A small glass display stands on one row of solder pins, and its far side would otherwise hang free. This part supports it from the circuit board. Distances are in mm from the pin row.

- The glass is 26 wide and runs from -0.5 to 13. It weighs 3 g.
- Its underside is 2 above the board.
- The board ends at 8.
- The pin row has twelve pins at 2 pitch, in 0.9 holes. Keep at least 1.5 clear of the holes for solder.
- The part must stay put on both faces while the pins are soldered and afterwards. It must not strain the glass.
- Indoor use at 4 to 40 °C, inside a closed case.
- 2,000 a year.

Foam tape with adhesive on both faces suits this gap: it holds the glass and gives way where board or glass is not quite flat. The sheet is 2 mm thick, equal to the gap, so it fills the space without lifting the display off its pins.

The pad is 5 mm wide and lies from 2.5 to 7.5 mm behind the pin row. That keeps it 2 mm from the solder holes and 0.5 mm inside the board's edge. The middle of the glass is at 6.25 mm, over the pad, so the display's weight does not hang on the pins.

Its length is 20 mm, which leaves 3 mm free at each end of the glass. A steel-rule die cuts it as a plain rectangle with 0.5 mm corners.

CAD program (CadQuery, mm):

```python
"""LCD pad. The origin is the middle of its underside, on the board, 5 behind the pin row; x runs along the row."""

import cadquery as cq

PAD_L = 20
PAD_W = 5
PAD_T = 2

x = PAD_L
y = PAD_W
thickness = PAD_T
r = 0.5

result = (
    cq.Workplane("XY")
    .box(x, y, thickness, centered=(True, True, False))
    .edges("|Z")
    .fillet(r)
)
```
